The drone carries 9 kg of spray liquid in a 9.5 litre tank under its hub. Datum: centre of the hub's underside; the ground is 317 mm below.

It hangs from four M5 screws at ±131 mm across and ±75 mm lengthwise. Hoses and a manifold need the top 21 mm. The pump ends 136 mm ahead of the centre. The hub's side wall is 221 mm out, and a filler cap 70 mm wide must be turned by hand beside it.

Separate fittings plug into the tank: a filler neck (53.8 mm pilot, 66 mm flange), an outlet (11.8 and 24 mm) and four hanging bosses (9.8 and 26 mm). In hard pull-ups the liquid weighs nearly twice as much, about 45 N a boss. It must drain to the last drop, on level ground, and resist crop-protection products. 200 a year.

At 200 a year a blow mould would be hard to pay back. Rotational moulding needs only a shell mould and makes the hollow shape in one piece. HDPE resists the liquids and lets the fittings be welded on. The wall is 3 mm, and the sides have 1.5° of draft.

The body is about 346 x 226 mm, with its top 23 mm under the hub to clear the hoses. Its floor is a keel that falls at 37° or more from every side to one flat land, so the liquid runs to the outlet.

A horn on one side carries the filler 275 mm from the centre. That leaves 19 mm between cap and hub, enough for fingers. The horn's floor slopes back into the body.

Openings of 54, 12 and 10 mm are cut after moulding, in flat areas that give each flange its weld. The horn's roof lies 6 mm below the body's, so a little air stays trapped when it is filled level.

The part in build123d (millimetres):

```python
"""Tank. z = 0 is the ground, 317 below the hub's underside; the front faces -y."""

import math
from functools import cache
from build123d import *

TANK_X, TANK_Y, TANK_TOP, TANK_R, TANK_WALL, TANK_DRAFT = 173, 113, 294, 12, 3, 1.5
TANK_SIDE_Z, TANK_KEEL_Z, TANK_TIP_Z, OUTLET_Z = 228, 177, 84, 85  # its corners, inside the rounding
HORN_TOP, HORN_Y, HORN_R, HORN_ROOT_Z, HORN_END_Z = 288, 86, 10, 234, 247
FILLER_X, FILLER_FLAT = 275, 36  # leaves a finger's room between cap and hub
FILLER_HOLE = 54
BOSS_AT = (131, 75)
BOSS_HOLE = 10
OUTLET_HOLE = 12
QUARTERS = ((1, -1), (1, 1), (-1, 1), (-1, -1))


def four(x, y):
    return [(sx * x, sy * y) for sx, sy in QUARTERS]


@cache
def tank_body(wall=0):
    """The tank as a solid, or the room inside a wall. It narrows downward, so that it leaves its mould."""
    slope = math.tan(math.radians(TANK_DRAFT))
    top, horn_top = TANK_TOP - TANK_R, HORN_TOP - HORN_R
    x, y = TANK_X - TANK_R, TANK_Y - TANK_R
    side, keel = (top - TANK_SIDE_Z) * slope, (top - TANK_KEEL_Z) * slope
    with BuildPart() as belly:
        ConvexPolyhedron([*[(*p, top) for p in four(x, y)], *[(*p, TANK_SIDE_Z) for p in four(x - side, y - side)],
                          (0, keel - y, TANK_KEEL_Z), (0, y - keel, TANK_KEEL_Z), (0, 0, TANK_TIP_Z)])
        split(bisect_by=Plane.XY.offset(OUTLET_Z + TANK_R))
        offset(amount=TANK_R - wall, kind=Kind.ARC)
    root, nose = x - 2 * TANK_R, FILLER_FLAT * math.tan(math.pi / 8)
    with BuildPart() as horn:
        with BuildSketch(Plane.XY.offset(horn_top)):
            half = [(root, HORN_Y), (FILLER_X + nose, FILLER_FLAT), (FILLER_X + FILLER_FLAT, nose)]
            Polygon(*[(u, -v) for u, v in half], *half[::-1], align=None)
        extrude(amount=-TANK_Y, taper=TANK_DRAFT)
        split(bisect_by=Plane((root, 0, HORN_ROOT_Z), z_dir=(HORN_ROOT_Z - HORN_END_Z, 0, FILLER_X - root)))
        offset(amount=HORN_R - wall, kind=Kind.ARC)
    with BuildPart() as body:
        add(belly.part)
        add(horn.part)
    return body.part


def tank_holes():
    """Diameter, mouth and inward direction of the openings for the spin-welded fittings."""
    return ([(FILLER_HOLE, (FILLER_X, 0, HORN_TOP), (0, 0, -1)), (OUTLET_HOLE, (0, 0, OUTLET_Z), (0, 0, 1))]
            + [(BOSS_HOLE, (*p, TANK_TOP), (0, 0, -1)) for p in four(*BOSS_AT)])


with BuildPart() as tank:
    add(tank_body())
    add(tank_body(TANK_WALL), mode=Mode.SUBTRACT)
    for d, at, way in tank_holes():
        with Locations(Plane(at, z_dir=way)):
            Cylinder(d / 2, 3 * TANK_WALL, mode=Mode.SUBTRACT)

result = tank.part
```
